The tail cone of a drone is made of two formed plastic half shells, 1.2 thick, that meet edge to edge along the top. Something must join them from inside.

- The seam runs on the centre line from x -1350, where the fin rises from the cone's top, to x -1080, where a former stands.
- The cone's outer top is at z 604 at the rear end and z 613 at the front. Its half width grows from 34 to 56.
- Twist from the fin puts about 1.5 N of shear on each millimetre of seam.
- One shell is fitted first; the second must find its place against it.
- The glue fills gaps up to 1 mm.
- 60 a year; every gram in the tail counts.

The load is light. With 10 mm of overlap on each shell, 1.5 N/mm is only 0.15 MPa in the glue. So the strip can be thin, 1 mm, and 20 mm wide over its 250 mm length.

That length is 20 mm short. As drawn the strip ends at x -1330, and from there to the fin only the glue between the shells' 1.2 mm edges joins them, at 1.25 MPa. The strip must run on to x -1350, which makes it 270 mm long and adds 0.4 g.

Shape is the harder part. The cone's top drops away by 1.4 to 2 mm at 10 mm from the seam, and the curve changes along the length. A flat strip would touch at its edges and leave a gap at the seam larger than the glue can fill. Printed in PA12, the strip follows the inside of both shells with a glue line of 0.1 to 0.2 mm, and needs no tool.

It is bonded to the first shell with half its width standing free. That free half then guides the second shell into line and takes its glue.

The part in FreeCAD (millimetres):

```python
"""Rear crown strip."""

import math
import FreeCAD as App
import Part
from FreeCAD import Vector

WALL = 1.2
STRIP_T, LAP = 1, 10  # strips behind the seams, their lap on each shell
RIM = 0.09  # half the glue line between two shells
PAST = 1.5
LEAN = 0.035  # draft at a rim
TAIL_ROWS = [
    (-1653, 538, 562, 5, 550), (-1560, 533, 581, 19, 556), (-1450, 528, 596, 29, 562), (-1320, 523, 606, 36, 565),
    (-1185, 501, 609, 45, 555), (-1037, 459, 615, 61, 537), (-900, 417, 626, 80, 516), (-790, 378, 636, 100, 495),
]
FIN_FRONT_X = -1330
TAIL_FORMER_X = -1080


def row_at(rows, s):
    """The row at station s, on smooth curves that pass through the given rows and never overshoot them."""
    k = max(0, min(len(rows) - 2, sum(r[0] <= s for r in rows) - 1))
    step = rows[k + 1][0] - rows[k][0]
    t, out = (s - rows[k][0]) / step, []
    for i in range(1, len(rows[0])):
        rates = [(rows[j + 1][i] - rows[j][i]) / (rows[j + 1][0] - rows[j][0]) for j in (max(k - 1, 0), k, min(k + 1, len(rows) - 2))]
        p, q = (2 * a * b / (a + b) if a * b > 0 else 0 for a, b in zip(rates, rates[1:]))
        out.append((1 + 2 * t) * (1 - t) ** 2 * rows[k][i] + t * (1 - t) ** 2 * step * p + t * t * (3 - 2 * t) * rows[k + 1][i] + t * t * (t - 1) * step * q)
    return out


def oval(low, high, depth, mid, t, fullness=2, past=PAST):
    """Point t (0 to 1) of half an oval that runs from high over its depth to low."""
    c, s = math.cos(math.pi * t), math.sin(math.pi * t)
    r = (abs(c) ** fullness + abs(s) ** fullness) ** (-1 / fullness)
    rise = (depth + past) * s * r
    return mid + ((high - mid if c > 0 else mid - low) - LEAN * rise) * c * r, rise - past


def tail_cone(side):
    def point(x, t):
        z, y = oval(*row_at(TAIL_ROWS, x), t if side < 0 else 1 - t, 2.2, PAST + 1)
        return Vector(x, side * y, z)
    return point


def under(surface, s, t, depth):
    """The point of section s that lies depth under the surface."""
    along = surface(s + 0.2, t) - surface(s - 0.2, t)
    around = surface(s, min(t + 0.002, 1)) - surface(s, max(t - 0.002, 0))
    inward = Vector(1, 0, 0).cross(around).normalize()
    return surface(s, t) + inward * (depth * min(math.hypot(1, along.dot(inward) / 0.4), 4))


def solve(rising, low, high):
    """Where a rising function passes zero."""
    for _ in range(22):
        mid = (low + high) / 2
        low, high = (low, mid) if rising(mid) > 0 else (mid, high)
    return low


def beside_seam(surface, rim, s, lap, depth):
    """The point of section s that lies depth under the surface and lap from the parting plane."""
    way = math.copysign(1, surface(s, 0.5).y)
    t = solve(lambda u: way * under(surface, s, abs(rim - u), depth).y - lap, 0, 0.4)
    return under(surface, s, abs(rim - t), depth)


def seam_strip(halves, first, last, lap=LAP):
    """It is bonded into one shell, and the other is located and bonded on it."""
    sections = []
    for k in range(21):
        s = first + RIM + (last - first - 2 * RIM) * k / 20
        across_seam = [(half, d) for half, laps in zip(halves, ((lap, lap / 2, 1), (1, lap / 2, lap))) for d in laps]
        outer, inner = ([beside_seam(*half, s, d, depth) for half, d in across_seam] for depth in (WALL + RIM, WALL + RIM + STRIP_T))
        sections.append(Part.makePolygon(outer + inner[::-1] + outer[:1]))
    return Part.makeLoft(sections, True, False, False, 8)


result = seam_strip(((tail_cone(1), 1), (tail_cone(-1), 0)), FIN_FRONT_X, TAIL_FORMER_X)
Part.show(result)
```
